This is the flat upper surface of a serving robot's cup shelf, which carries up to 10 kg and is open to customers on its two long sides. It fits between two uprights 418 mm apart and lies on a steel ledge at each, with M4 threads 194 mm from the middle and 80 mm to either side; four moulded ABS cup rings with 89.7 mm spigots, 5 mm deep, and 108 mm flanges are bonded into it, and an ABS pan 40 mm deep, reaching 183 mm lengthwise and 162 mm sideways from the middle, is bonded beneath it and takes the cups' feet. No corner may stand out beyond the robot's base, 240 mm from the middle, and 1,000 are needed a year.

I want four cups far enough apart for fingers, so the wells stand on 160 × 172 mm, which leaves at least 52 mm between the flanges. Their holes are 90 mm, with 0.15 mm of glue round each spigot.

The outline is 412 × 328 mm, with 3 mm free at each upright. Its corners are cut off to make eight sides, which keeps every point within 234 mm of the middle and takes the sharp corners away from passing customers.

A 5 mm sheet is as thick as the spigots are deep. Across two cup holes 148 mm of it remain, and 10 kg of cups stress that by about 9 MPa. But the sheet alone would sag by more than 10 mm, so it relies on the bonded pan to make a box of it. For that bond it is ABS too.

A flat plate needs only CNC routing, with four 4.5 mm holes for the screws. It must not be laser cut: that melts and scorches the edges of ABS, and the fumes contain hydrogen cyanide.

CAD program (build123d, mm):

```python
"""Shelf top."""

from functools import cache
from build123d import *

SHELF_Z = 938
SHELF_T = 5
SHELF = [(131, 164), (206, 110)]  # one quarter of the top's corners
CUP_AT = (80, 86)
CUP_HOLE = 90
SHELF_SCREW = (194, 80)
CLEAR = {2.5: 2.9, 3: 3.4, 4: 4.5, 5: 5.5, 6: 6.6, 8: 9}  # ISO 273 medium clearance holes
SIDES = (-1, 1)


def corners(x, y, at=(0, 0)):
    """The four mirror images of a point about a centre."""
    return [(at[0] + i * x, at[1] + j * y) for i in SIDES for j in SIDES]


def holes(points, diameter):
    """Cuts round holes in the open sketch."""
    with Locations(*points):
        Circle(diameter / 2, mode=Mode.SUBTRACT)


def blended(points):
    """A closed outline through (x, y, blend radius)."""
    with BuildSketch() as outline:
        with BuildLine():
            FilletPolyline(*[p[:2] for p in points], radius=[p[2] for p in points], close=True)
        make_face()
    return outline.sketch


def octagon(quarter, blend):
    (x0, y0), (x1, y1) = quarter
    half = [(x1, y1), (x0, y0), (-x0, y0), (-x1, y1)]
    return [(s * x, s * y, blend) for s in (1, -1) for x, y in half]


CUPS, SHELF_SCREWS = corners(*CUP_AT), corners(*SHELF_SCREW)


@cache
def make_shelf_top():
    with BuildPart() as top:
        with BuildSketch(Plane.XY.offset(SHELF_Z - SHELF_T)):
            add(blended(octagon(SHELF, 14)))
            holes(CUPS, CUP_HOLE)
            holes(SHELF_SCREWS, CLEAR[4])
        extrude(amount=SHELF_T)
    return top.part


result = make_shelf_top()
```
